Design the block that holds a hub motor's fixed axle up against its suspension arm on a delivery robot. Take the axle's centre as datum.

The axle is 16 mm round with two level flats, 12 mm apart and 46.5 mm long. Its upper flat bears on the underside of the arm's 4 mm web. Above the web lies a steel plate with four M5 threads, at 15 mm pitch along the axle and 29 mm across it; the web has matching holes. The wheel's middle is 77 mm from the middle of this pattern.

The motor twists the axle with up to 25.5 N m, and the tyre may carry 392 N. Nothing may turn or work loose. Keep within 30 mm below the axle's centre. Expect floor dust and damp. Yearly need: 4,000.

The shape is the same all along the axle, so a length of extruded channel does it: 6061-T6, sawn to 32 mm and drilled in a jig. Milling the groove in each block would add work for nothing.

The block is 44 mm wide and 21 mm high. Its groove is 16.3 mm wide and 11.7 mm deep, so the top stays 0.3 mm short of the web and all the screw force goes into the flats.

To keep the 10.6 mm wide flats fully seated, the twist needs 25,500 / (2 x 1.76) = 7.2 kN, and the overhung wheel about 2.8 kN more. Four M5 screws at 3 kN each give 12 kN. That bends the 9.3 mm floor under the groove with some 71,000 N mm over 461 mm³, or 154 MPa. The alloy yields near 275, so the tightening torque has to be controlled. The screws pass through 5.5 mm holes from below.

The part in FreeCAD (millimetres):

```python
"""Axle clamp. Draws the hub motor's flats against the arm."""

import FreeCAD as App
import Part
from FreeCAD import Vector

AXLE_D = 16
AXLE_FLATS = 12
CLAMP_HOLES = [(x, y) for x in (-7.5, 7.5) for y in (-14.5, 14.5)]
CLEAR = {3: 3.4, 4: 4.5, 5: 5.5, 6: 6.6}


def holes(points, d, z, depth=6):
    return [Part.makeCylinder(d / 2, 2 * depth, Vector(x, y, z - depth)) for x, y in points]


CLAMP_GAP, CLAMP_H, CLAMP_W, CLAMP_L = 0.3, 21, 44, 32


def clamp_section():
    top, groove = AXLE_FLATS / 2 - CLAMP_GAP, AXLE_D / 2 + 0.15
    return [
        (CLAMP_W / 2, top - CLAMP_H),
        (CLAMP_W / 2, top),
        (groove, top),
        (groove, -AXLE_FLATS / 2),
        (-groove, -AXLE_FLATS / 2),
        (-groove, top),
        (-CLAMP_W / 2, top),
        (-CLAMP_W / 2, top - CLAMP_H),
    ]


points = [Vector(-CLAMP_L / 2, y, z) for y, z in clamp_section()]
section = Part.Face(Part.makePolygon(points + points[:1]))
part = section.extrude(Vector(CLAMP_L, 0, 0))
part = part.cut(holes(CLAMP_HOLES, CLEAR[5], 0, CLAMP_H))

result = part
Part.show(result)
```
